Needed: 1,600 rings a year that hold the magnets of a drone's outrunner motor and close their magnetic circuit. Measure downward from the underside of the aluminium cap's flange, which rests on the ring.

The flange is 78 mm across. Below it a spigot, 74.95 across, reaches down 6.5 mm and is glued in. Its lowest 2 mm is notched to take the tops of the magnets. Twenty-eight arc magnets, each 1 g, 6 wide, 11 high and 2 thick, with an outer radius of 37.45 mm, are glued inside from 4.5 to 15.5 mm down. Take 0.8 T over their faces. The coils end 19 mm down, and the arm's top lies 24 mm down.

The motor turns at 8,800 rpm, outdoors, with grit thrown at it. Every gram spins, so don't add any for looks.

The ring has to carry flux from each magnet to its neighbours, which calls for a magnetic steel. Mild steel S235 does that, and tube of it turns quickly with little waste. It would rust outdoors, so it is painted black. Mask the bore: the spigot has only 0.025 mm of room a side, less than a coat of paint, and the adhesive must grip bare steel. Touch up the steel left bare inside once the magnets and the cap are glued in.

The bore is 75 mm, for the spigot and the magnets with their adhesive. The wall is 1.5 mm. Half of each magnet's flux goes each way round: 0.8 T × 6 mm / 2 / 1.5 mm = 1.6 T, below mild steel's saturation near 2 T. At 1 mm it would be 2.4 T, and flux would leak out.

Strength is no issue. At 8,800 rpm a 1 g magnet pulls outward with about 31 N, and the ring's own spin stresses it by about 10 MPa.

It is 19 mm high, so it covers the magnets and the coil ends and stays 5 mm above the arm's top. The upper edges have 0.3 mm chamfers to start the spigot.

CAD program (build123d, mm):

```python
"""Rotor ring. Its lower face lies on z = 0; the cap's flange rests on the upper face, at z = 19."""

from build123d import *

BELL_D = 78
RING_H = 19
RING_BORE = 75
RING_EDGE = 0.3
ON_FLOOR = (Align.CENTER, Align.CENTER, Align.MIN)


def holes(points, diameter, depth):
    with Locations(*[(x, y, 0) for x, y in points]):
        Cylinder(diameter / 2, depth, align=ON_FLOOR, mode=Mode.SUBTRACT)


with BuildPart() as ring:
    Cylinder(BELL_D / 2, RING_H, align=ON_FLOOR)
    holes([(0, 0)], RING_BORE, RING_H)
    chamfer(ring.edges().filter_by(GeomType.CIRCLE).group_by(Axis.Z)[-1], RING_EDGE)

result = ring.part
```
